A palm-sized quadcopter needs a top cover that can be painted in metallic colours. Measure in mm from the ground under the craft's centre, camera toward -y.

- It stands on a board, top z 17.8. Plan per quarter: half-waist 13.3, arcs R26/12° and R8.5/41.5°, arm tip 34.3 out, corner R3. In front the board is cut back to y -12.25 over a width of 13.1, where the cover meets the lower shell at z 17, and to y -10.4 over the middle 9.2, for the camera.
- Motors, 6 across, 29 out on the diagonals, top z 25.8, each pull up with 0.11 N. Hubs, 3.7 across, start at z 27.1; blades sweep from z 29.6.
- A recorder board, top z 21.6, must be held down over supports at x -4 and 6.5, y ±7.8. Its card, 11 wide, enters from +x at z 19.6 to 20.6. The supports belong to a spacer whose card guide, 16.8 wide and up to z 20.7, reaches out to x 13.1, into the cover's wall.
- Camera 8 x 8 x 3, front y -13.6, axis z 17; bezel 6.3, flange 7 x 0.6.
- From each motor axis: a 1.2 screw 9.2 inboard, rising 3.2 above the board; a latch, inner face 5.4 out, window 3.3 wide, top z 19.6.
- Yearly need: 200,000.

ABS takes the paint, and injection moulding gives the domed skin and everything under it in one shot, with 0.9 mm walls. The crown stops at z 26.9, 2.7 mm under the blades.

Over each motor stands an 8.5 mm collar. Four crush ribs grip the can, and a shoulder 0.2 mm above it takes the upward pull. A narrower step with a 4.4 mm bore shrouds the hub, 0.35 mm clear all round.

Four ribs reach down from the crown and press the recorder on its supports by 0.04 mm. The brow in front is half the camera's pocket, with crush ribs and two notched saddles that hold the head from the front and from behind. A half ring traps the bezel's flange.

Bosses with a 0.95 mm pilot take the screws. At each tip a 3 mm catch reaches about 0.4 mm into the latch. The card slot is 3.2 mm high and open at the bottom edge, so it needs no slide. There is also a 1.6 mm hole in the crown.

CAD program (FreeCAD, mm):

```python
"""Upper shell."""

import math
import FreeCAD as App
import Part
from FreeCAD import Vector

ARM = 29  # centre to motor axis
ARMS = {"front right": 225, "front left": 315, "rear left": 45, "rear right": 135}
DRAFT = 1
RIM = 17  # top of the lower shell, underside of the flight board, axis of the lens
BOARD_T = 0.8
DECK = RIM + BOARD_T
WAIST = 13.3
WAIST_R, WAIST_TURN = 26, 12
BAY_R, BAY_TURN = 8.5, 41.5
TIP, TIP_R = 5.3, 3
UPPER_WALL = 0.9
CROWN, CROWN_R = 26.9, 135
FLANK_LEAN, SHOULDER_R = 7.5, 2.1
COLLAR_D, COLLAR_TOP, COLLAR_R = 8.5, 26.9, 0.45
SHROUD_D, SHROUD_TOP = 6.3, 29.2
SHROUD_BORE = 4.4  # leaves the least wall that ABS fills
CROWN_HOLE_D, CROWN_HOLE_AT = 1.6, (-6.5, 8.8)
SLOT_W, SLOT_TOP = 17.4, 21
SKIRT_W = 12.8
INNER_RIB_W, CLAMP_RIB_L = 1, 1.4
CATCH_W = 3
CATCH_OUT = 5.8
CATCH_TOP = 19.3
CAMERA_W, CAMERA_DEEP, CAMERA_FRONT, CAMERA_PLAY = 8, 3, -13.6, 0.2
CAMERA_BACK = CAMERA_FRONT + CAMERA_DEEP
CAMERA_GRIP, SADDLE_AT, SADDLE_DEEP, LUG_T = 0.1, 3.75, 1.2, 0.95  # crush ribs round the head
RING_D, RING_FRONT = 8.5, -16.5
BEZEL_D = 6.3
BEZEL_PLAY = 0.15
FLANGE_D = 7
FLANGE_T = 0.6
SCREW_D = 1.2
SCREW_AT = -9.2
PILOT_D = 0.95
PILOT_L = 6.8
BOSS_D = 2.8
MOTOR_D = 6
MOTOR_L = 15
MOTOR_SEAT = 10.8
MOTOR_FACE = MOTOR_SEAT + MOTOR_L
MOTOR_PLAY = 0.2  # over the can
MOTOR_STOP = MOTOR_FACE + MOTOR_PLAY
MOTOR_GRIP, CRUSH_RIBS, CRUSH_W, CRUSH_L, CRUSH_LEAD = 0.1, 4, 0.5, 1.7, 0.6
SPACER_T = 3.2
POST_XS = (-4, 6.5)
POST_Y = 7.8
POSTS = [(x, side * POST_Y) for x in POST_XS for side in (1, -1)]
RECORDER_T = 0.6
RECORDER_GRIP = 0.04
RECORDER_Z = DECK + SPACER_T
RECORDER_TOP = RECORDER_Z + RECORDER_T
ORIGIN, UP = Vector(0, 0, 0), Vector(0, 0, 1)


def tan(degrees):
    return math.tan(math.radians(degrees))


def polar(radius, degrees):
    return Vector(radius * math.cos(math.radians(degrees)), radius * math.sin(math.radians(degrees)), 0)


def each_arm(shape, x=0, z=0):
    return [shape.translated(Vector(ARM + x, 0, z)).rotated(ORIGIN, UP, angle) for angle in ARMS.values()]


def prism(points, along):
    return Part.Face(Part.makePolygon(points + points[:1])).extrude(along)


def rounded_wire(arcs):
    """A closed wire of three-point arcs and the lines between them."""
    edges = []
    for arc, following in zip(arcs, arcs[1:] + arcs[:1]):
        edges.append(Part.Arc(*arc).toShape())
        if arc[2].distanceToPoint(following[0]) > 1e-6:
            edges.append(Part.LineSegment(arc[2], following[0]).toShape())
    return Part.Wire(edges)


def tapered_box(length, width, height, corner, taper, radius=0):
    """A box with draft on its sides, and with a radius also with round corners."""
    wires = []
    for inset, z in ((0, 0), (height * tan(taper), height)):
        x1, y1, z1 = corner.x + inset, corner.y + inset, corner.z + z
        x2, y2 = corner.x + length - inset, corner.y + width - inset
        if radius:
            r = radius - inset
            centres = ((x2 - r, y2 - r, 0), (x1 + r, y2 - r, 90), (x1 + r, y1 + r, 180), (x2 - r, y1 + r, 270))
            wires.append(rounded_wire([[Vector(x, y, z1) + polar(r, a + turn) for turn in (0, 45, 90)] for x, y, a in centres]))
        else:
            wires.append(Part.makePolygon([Vector(x1, y1, z1), Vector(x2, y1, z1), Vector(x2, y2, z1), Vector(x1, y2, z1), Vector(x1, y1, z1)]))
    return Part.makeLoft(wires, True, True)


def outline(inset=0, z=0):
    """The four-armed plan with its hollow flanks."""
    waist_end = 180 - WAIST_TURN
    bay_end = waist_end - BAY_TURN
    waist_centre = Vector(WAIST + WAIST_R, 0, 0)
    bay_centre = waist_centre + polar(WAIST_R - BAY_R, waist_end)
    waist = [waist_centre + polar(WAIST_R + inset, a) for a in (-waist_end, 180, waist_end)]
    bay = [bay_centre + polar(BAY_R + inset, a) for a in (waist_end, (waist_end + bay_end) / 2, bay_end)]

    along, flank = polar(1, 45), polar(1, bay_end - 90)
    corner = bay[2] + flank * ((ARM + TIP - inset - bay[2].dot(along)) / flank.dot(along))
    tip_r = TIP_R - inset
    tip_centre = corner - flank * (tip_r * tan((225 - bay_end) / 2)) + polar(tip_r, bay_end)
    tip = [tip_centre + polar(tip_r, a) for a in (bay_end - 180, (bay_end - 135) / 2, 45)]

    mirrored = [[Vector(p.x, -p.y, 0) for p in reversed(arc)] for arc in (tip, bay)]
    quarter = mirrored + [waist, bay, tip]
    arcs = []
    for turn in range(4):
        rotation = App.Rotation(UP, 90 * turn)
        arcs += [[rotation.multVec(p) + Vector(0, 0, z) for p in arc] for arc in quarter]
    return rounded_wire(arcs)


def upper_form(inset=0):
    """The upper shell's skin, or with an inset the room under it."""
    foot = inset / math.cos(math.radians(FLANK_LEAN))
    height = CROWN - DECK + 1
    form = Part.makeLoft([outline(foot, DECK), outline(foot + height * tan(FLANK_LEAN), DECK + height)], True, True)
    # the sphere lies on its side, to keep its poles and seam off the crown
    sphere = Part.makeSphere(CROWN_R - inset).rotated(ORIGIN, Vector(0, 1, 0), 90)
    form = form.common(sphere.translated(Vector(0, 0, CROWN - CROWN_R)))
    crown = [f for f in form.Faces if isinstance(f.Surface, Part.Sphere)][0]
    return form.makeFillet(SHOULDER_R - inset, crown.Edges)


def camera_housing(wall):
    """The upper half of the box round the camera, the brow. Without a wall it is the pocket."""
    half = CAMERA_W / 2 + CAMERA_PLAY + wall
    lean = half * tan(DRAFT)
    front = CAMERA_FRONT - CAMERA_PLAY - wall - lean
    housing = tapered_box(2 * (half + lean), CAMERA_BACK - wall - front, half, Vector(-half - lean, front, RIM), DRAFT, wall + 0.2 if wall else 0)
    if wall:
        housing = housing.makeFillet(0.9 * wall, [e for e in housing.Edges if e.CenterOfMass.z > RIM + half - 0.001])
    return housing


def half_ring(diameter, back, front=RING_FRONT):
    """The upper half of the ring round the bezel."""
    left, top, right = Vector(-diameter / 2, front, RIM), Vector(0, front, RIM + diameter / 2), Vector(diameter / 2, front, RIM)
    section = Part.Wire([Part.Arc(left, top, right).toShape(), Part.LineSegment(right, left).toShape()])
    return Part.Face(section).extrude(Vector(0, back - front, 0))


def bezel_seat():
    return [
        half_ring(BEZEL_D + 2 * BEZEL_PLAY, CAMERA_FRONT),
        half_ring(FLANGE_D + 2 * BEZEL_PLAY, CAMERA_FRONT, CAMERA_FRONT - FLANGE_T - BEZEL_PLAY),
    ]


def crush_ribs(root_d):
    """They grip the can and give at their crests, so that the wall round them isn't stretched"""
    deep, top = (root_d - MOTOR_D + MOTOR_GRIP) / 2, CRUSH_L + 2 * CRUSH_LEAD
    corners = [(0, 0), (deep, 0), (deep, top), (CRUSH_LEAD, top), (0, CRUSH_L)]
    rib = prism([Vector((MOTOR_D - MOTOR_GRIP) / 2 + x, -CRUSH_W / 2, z) for x, z in corners], Vector(0, CRUSH_W, 0))
    return Part.makeCompound([rib.rotated(ORIGIN, UP, (180 + 360 * n) / CRUSH_RIBS) for n in range(CRUSH_RIBS)])


def camera_ribs():
    """Crush ribs in the upper half of the camera's pocket: one on each side of the head, and two that it beds on"""
    crest, far = (CAMERA_W - CAMERA_GRIP) / 2, CAMERA_W / 2 + CAMERA_PLAY + 0.2
    ribs = []
    for side in (1, -1):
        corners = [(far, 0), (far, far), (crest, far), (crest, 2 * CRUSH_LEAD)]
        ribs.append(prism([Vector(side * x, CAMERA_FRONT + 0.1, RIM + z) for x, z in corners], Vector(0, CRUSH_W, 0)))
        ribs.append(Part.makeBox(INNER_RIB_W, CAMERA_DEEP - 1, far - crest,
                                 Vector(side * SADDLE_AT - INNER_RIB_W / 2, CAMERA_FRONT - 2 * CAMERA_PLAY, RIM + crest)))
    return ribs


def camera_saddles():
    """Two ribs under the crown, notched to grip the head's top edge from the front and from behind"""
    top, grip = RIM + (CAMERA_W - CAMERA_GRIP) / 2, CAMERA_GRIP / 2
    front, low = CAMERA_FRONT - 2 * CAMERA_PLAY, top - SADDLE_DEEP
    saddles = Part.makeCompound([
        tapered_box(INNER_RIB_W, CAMERA_BACK + LUG_T - front, CROWN - low, Vector(x - INNER_RIB_W / 2, front, low), -0.6)
        for x in (-SADDLE_AT, SADDLE_AT)
    ])
    saddles = saddles.common(upper_form(UPPER_WALL / 2).fuse(camera_housing(UPPER_WALL / 2)))
    notch = [(CAMERA_FRONT - 0.3, low), (CAMERA_BACK + 0.3, low), (CAMERA_BACK - grip, low + CRUSH_LEAD), (CAMERA_BACK - grip, top),
             (CAMERA_FRONT + grip, top), (CAMERA_FRONT + grip, low + CRUSH_LEAD)]
    return saddles.cut(prism([Vector(-CAMERA_W, y, z) for y, z in notch], Vector(2 * CAMERA_W, 0, 0)))


def card_slot():
    low = (SLOT_W + 0.2) / 2
    high = low - (SLOT_TOP - DECK) / tan(87)
    mouth = [(-low, DECK), (low, DECK), (high, SLOT_TOP), (-high, SLOT_TOP)]
    slot = prism([Vector(WAIST - 3, y, z) for y, z in mouth], Vector(7, 0, 0))
    return slot.makeFillet(0.5, [e for e in slot.Edges if e.BoundBox.ZMin > SLOT_TOP - 0.01 and e.BoundBox.XLength > 1])


collar = Part.makeCone(COLLAR_D / 2 + 0.1, COLLAR_D / 2, COLLAR_TOP - SLOT_TOP, Vector(0, 0, SLOT_TOP))
collar = collar.makeFillet(COLLAR_R, [e for e in collar.Edges if e.BoundBox.ZMin > COLLAR_TOP - 0.01])
shroud = Part.makeCone(SHROUD_D / 2 + 0.05, SHROUD_D / 2, SHROUD_TOP - COLLAR_TOP, Vector(0, 0, COLLAR_TOP))
shroud = shroud.makeFillet(COLLAR_R / 2, [e for e in shroud.Edges if e.BoundBox.ZMin > SHROUD_TOP - 0.01])
collar = collar.fuse(shroud)

# ribbed bore for the can, shoulder that keeps it down, shroud round the hub
bore = COLLAR_D / 2 - UPPER_WALL
seat = Part.makeCone(bore + 0.08, bore, MOTOR_STOP - SLOT_TOP, Vector(0, 0, SLOT_TOP))
seat = seat.fuse(Part.makeCone(SHROUD_BORE / 2 + 0.05, SHROUD_BORE / 2, SHROUD_TOP - MOTOR_STOP, Vector(0, 0, MOTOR_STOP)))
seat = seat.cut(crush_ribs(COLLAR_D - UPPER_WALL).rotated(ORIGIN, Vector(1, 0, 0), 180).translated(Vector(0, 0, MOTOR_STOP)))

# brow, half ring, and the skirt that covers the board's edge beside them
nose = Part.Face(outline(0, RIM)).extrude(Vector(0, 0, BOARD_T))
nose = nose.common(Part.makeBox(SKIRT_W, ARM, BOARD_T, Vector(-SKIRT_W / 2, -ARM, RIM)))
nose = nose.fuse([camera_housing(UPPER_WALL), half_ring(RING_D, CAMERA_FRONT - UPPER_WALL / 2)])
nose = nose.cut(Part.Face(outline(UPPER_WALL / math.cos(math.radians(FLANK_LEAN)), RIM)).extrude(Vector(0, 0, BOARD_T)))

shell = upper_form().fuse(each_arm(collar))
catch = Part.makeBox(1, CATCH_W, CATCH_TOP - DECK, Vector(-1, -CATCH_W / 2, 0))  # catches for the latches
shell = shell.fuse(each_arm(catch, CATCH_OUT, DECK))
shell = shell.fuse(nose)
shell = shell.cut(upper_form(UPPER_WALL))
shell = shell.cut(camera_housing(0))
shell = shell.cut(bezel_seat())
shell = shell.fuse(camera_ribs())
shell = shell.fuse(camera_saddles())
shell = shell.cut(card_slot())

# ribs that clamp the recorder on the spacer's posts
shell = shell.fuse([
    tapered_box(INNER_RIB_W, CLAMP_RIB_L, CROWN - UPPER_WALL - RECORDER_TOP,
                Vector(x - INNER_RIB_W / 2, y - CLAMP_RIB_L / 2, RECORDER_TOP - RECORDER_GRIP), -0.6)
    for x, y in POSTS
])
shell = shell.cut(each_arm(seat))

boss = Part.makeCone(BOSS_D / 2, BOSS_D / 2 + 0.07, PILOT_L + 0.4)
pilot = Part.makeCone(PILOT_D / 2, PILOT_D / 2 - 0.07, PILOT_L)
lead = Part.makeCone(SCREW_D / 2, PILOT_D / 2 - 0.05, 0.3)
shell = shell.fuse(each_arm(boss, SCREW_AT, DECK))
shell = shell.cut(each_arm(pilot, SCREW_AT, DECK))
shell = shell.cut(each_arm(lead, SCREW_AT, DECK))
shell = shell.cut(Part.makeCylinder(CROWN_HOLE_D / 2, 3, Vector(*CROWN_HOLE_AT, CROWN - 3)))

result = shell.removeSplitter()
Part.show(result)
```
